A robotic arm sets down microplates on a deck and pipettes into them. Each machine has two of these fixed places for a pair of plates, one in front of the arm's tower and one behind it.

- Datum: middle of the part, on the deck's surface.
- Plates: 127.76 x 85.48 mm, up to 0.6 kg, loaded from above. Their centres lie at x = ±45, long sides along y, bases 10 mm above the deck.
- A plate may shift by at most 0.4 mm each way, so that the needle finds its wells.
- The gripper's pins come down beside the plate, to 9 mm above its base.
- A needle collision pushes down with about 65 N.
- M4 posts under the deck sheet at (±55,±50).
- The front one also closes a 94 x 104 mm service hatch, whose middle lies 8 mm nearer the tower.
- Room: 184 x 136 mm.
- Wiped with 70% ethanol; 120 a year.

Plates must drop in easily and then stay within 0.4 mm. I mill both pockets into one block of aluminium 6061-T6, 182 x 135 x 13 mm, so their spacing doesn't depend on assembly.

Each pocket is 128.4 x 86.2 mm. That leaves 0.32 mm at each end of a plate and 0.36 mm at each side. A 0.8 mm lead-in catches a plate that arrives about 1.1 mm off. The corners are relieved with 5 mm circles, so a round cutter leaves no radius for the plate's corners to ride on.

The pockets are 3 mm deep, and the gripper's pins therefore stop 6 mm above the rim. Between the pockets stands a 3.8 mm wall, 1.4 mm at the reliefs, which is enough for a rim that only locates.

The 10 mm floor brings the plates to their height and spans the hatch. Four M4 screws are sunk into the pocket floors, where the plates cover them. Taking them out opens the hatch.

The part in build123d (millimetres):

```python
"""Twin nest."""

from build123d import *

UP = (0, 0, 1)
LOW, CUT = (Align.CENTER, Align.CENTER, Align.MIN), Mode.SUBTRACT
CLEAR = {2: 2.4, 3: 3.4, 4: 4.5, 5: 5.5, 6: 6.6}  # clearance holes; a tapped hole has the screw's size


def grid(dx, dy, x=0, y=0):
    return [(x + i * dx, y + j * dy) for i in (-1, 1) for j in (-1, 1)]


def rectangle(x0, x1, y0, y1):
    return [(x0, y0), (x1, y0), (x1, y1), (x0, y1)]


def level(z, places, x=0, y=0):
    return [(x + u, y + v, z) for u, v in places]


NEST_L = 128.4
NEST_W = 86.2
LEAD_IN = 0.8
RELIEF_D = 5
RELIEFS = grid(NEST_L / 2 - 1.3, NEST_W / 2 - 1.3)
NEST_T = 13
NEST_DEPTH = 3
TWIN_SIZE = (182, 135)
TWIN_PITCH = 90
TWIN_SCREWS = grid(55, 50)
WORLD = Location()


def spots(frame, points, way=UP):
    return [frame * Plane(p, z_dir=way).location for p in points]


def studs(points, d, height, way=UP, mode=Mode.ADD):
    with Locations(*spots(WORLD, points, way)):
        Cylinder(d / 2, height, align=LOW, mode=mode)


def holes(points, d, depth, way=UP):
    studs(points, d, depth, -Vector(way), CUT)


def countersinks(points, screw, depth, way=UP, below=0):
    holes(points, CLEAR[screw], depth, way)
    with Locations(*spots(WORLD, points, -Vector(way))):
        Cone(1.12 * screw + below + 0.05, 0.05, 1.12 * screw + below, align=LOW, mode=CUT)


def plate(outline, thickness, radius=3):
    with BuildPart() as part:
        with BuildSketch() as face:
            Polygon(*outline, align=None)
            fillet(face.vertices(), radius)
        extrude(amount=thickness, dir=UP)
    return part.part


def nest_pocket(depth):
    """An SBS nest below z = 0, with relieved corners and a lead-in."""
    with BuildPart() as room:
        for z, grow in ((-LEAD_IN, 0), (0, LEAD_IN)):
            with BuildSketch(Plane.XY.offset(z)):
                RectangleRounded(NEST_L + 2 * grow, NEST_W + 2 * grow, 1 + grow)
        loft()
        with BuildSketch():
            Rectangle(NEST_L, NEST_W)
            with Locations(*RELIEFS):
                Circle(RELIEF_D / 2)
        extrude(amount=-depth)
    return room.part


size = TWIN_SIZE
pockets = [(-TWIN_PITCH / 2, 0), (TWIN_PITCH / 2, 0)]
screws = TWIN_SCREWS

pocket = nest_pocket(NEST_DEPTH).rotate(Axis.Z, 90)
with BuildPart() as part:
    add(plate(rectangle(-size[0] / 2, size[0] / 2, -size[1] / 2, size[1] / 2), NEST_T, 1))
    with Locations(*level(NEST_T, pockets)):
        add(pocket, mode=CUT)
    countersinks(level(NEST_T - NEST_DEPTH, screws), 4, NEST_T)

result = part.part
```
